This is the fixed core of a drone's flat outrunner motor: it holds the wound stator outside and the shaft's bearings inside. Heights are from the motor's mounting face, in mm.

The motor stands on a level tongue, 35 wide and 3 thick, with four M4 × 8 screws from below on a 36 circle, at 45° to the tongue. The stator has a 56 bore and is 8 high, from 9 to 17; its windings begin at 61 diameter and hang down to 5.5. Two 6801 bearings (12 × 21 × 5) sit at 4 to 9 and 16 to 21, with a 15 mm spacer between their inner rings. A circlip and shim turn below the lower one. The rotor's underside passes at 22.

Thrust is 69 N, torque 2.5 N m, and the propeller tilts the shaft with 3.8 N m. The stator gets hot; damp air reaches it. 720 a year.

The bearings and the stator must share one axis, so I turn the carrier from 6061-T6 bar; aluminium also leads the stator's heat down to the tongue.

The bearing seats are 20.99 mm, on both sides of an 18.5 mm shoulder that clears the spacer. The bearings' middles are 12 mm apart, so 3.8 N m puts 317 N on each. The hub round them is 25 mm across, a 2 mm wall.

The stator is bonded on a 55.95 mm seat and rests on a ledge at 9 mm. The ledge flares to 59 mm, inside the windings. Between seat and hub the metal is turned away down to a 5 mm web, just what the M4 × 8 screws reach through the 3 mm tongue. At 18 mm radius they share 139 N of torque load.

Four curved vents, 10 mm wide, lie between the screws. All save mass, and the two beside the tongue let air up to the windings.

The model, in OpenSCAD:

```openscad
// Stator carrier.

$fn = 180;
eps = 0.01;

MOTOR_PCD = 36;
BEARING_D = 21;
BEARING_W = 5;
BEARINGS_Z = [4, 16];
BEARING_SEAT = 20.99;
BEARING_SHOULDER = 18.5;
PAD_D = 44;
PAD_H = 2.5;
LEDGE_D = 59;
WEB_Z = 5;
CARRIER_HUB_D = 25;
CARRIER_RING_D = 53;
VENT_R = 19.5;
VENT_W = 10;
VENT_ARC = 30;
STATOR_BORE = 56;
STACK_Z = 9;
STACK_H = 8;

function polar(r, angle) = [r * cos(angle), r * sin(angle)];

function bolt_circle(pcd, count = 4, first = 45) =
    [for (k = [0 : count - 1]) polar(pcd / 2, first + 360 * k / count)];

// A half section through [diameter, height] rows, to revolve about Z.
module turned(rows) {
    polygon([for (row = rows) [row[0] / 2, row[1]]]);
}

CARRIER_TOP = BEARINGS_Z[1] + BEARING_W;
STACK_TOP = STACK_Z + STACK_H;
STATOR_SEAT_D = STATOR_BORE - 0.05;
CARRIER_BASE = [[PAD_D, 0], [PAD_D, PAD_H], [LEDGE_D - 4, PAD_H], [LEDGE_D, PAD_H + 2]];
CARRIER_SEAT = [[LEDGE_D, STACK_Z], [STATOR_SEAT_D, STACK_Z],
                [STATOR_SEAT_D, STACK_TOP - 0.5], [STATOR_SEAT_D - 1, STACK_TOP],
                [CARRIER_HUB_D, STACK_TOP], [CARRIER_HUB_D, CARRIER_TOP]];
CARRIER_UPPER = [[BEARING_D + 0.6, CARRIER_TOP], [BEARING_SEAT, CARRIER_TOP - 0.3],
                 [BEARING_SEAT, BEARINGS_Z[1]], [BEARING_SHOULDER, BEARINGS_Z[1]]];
CARRIER_LOWER = [[BEARING_SHOULDER, BEARINGS_Z[0] + BEARING_W],
                 [BEARING_SEAT, BEARINGS_Z[0] + BEARING_W],
                 [BEARING_SEAT, 0.5], [BEARING_D + 1, 0]];

// A slot of width w along an arc of radius r, centred on +x.
module slot_arc(r, w, arc) {
    polygon([
        for (a = [-arc / 2 : arc / 2]) polar(r + w / 2, a),
        for (a = [3 : 3 : 177]) polar(r, arc / 2) + polar(w / 2, arc / 2 + a),
        for (a = [-arc / 2 : arc / 2]) polar(r - w / 2, -a),
        for (a = [3 : 3 : 177]) polar(r, -arc / 2) + polar(w / 2, 180 - arc / 2 + a)
    ]);
}

module carrier_vents() {
    for (angle = [0 : 90 : 270])
        rotate(angle) slot_arc(VENT_R, VENT_W, VENT_ARC);
}

module carrier() {
    difference() {
        rotate_extrude()
            difference() {
                turned(concat(CARRIER_BASE, CARRIER_SEAT, CARRIER_UPPER, CARRIER_LOWER));
                turned([[CARRIER_HUB_D, WEB_Z], [CARRIER_RING_D, WEB_Z],
                        [CARRIER_RING_D, STACK_TOP + eps], [CARRIER_HUB_D, STACK_TOP + eps]]);
            }
        translate([0, 0, -eps])
            linear_extrude(WEB_Z + 2 * eps) carrier_vents();
        for (p = bolt_circle(MOTOR_PCD))
            translate([p[0], p[1], -eps])
                cylinder(h = CARRIER_TOP + 2 * eps, r = 4 / 2);
    }
}

carrier();
```
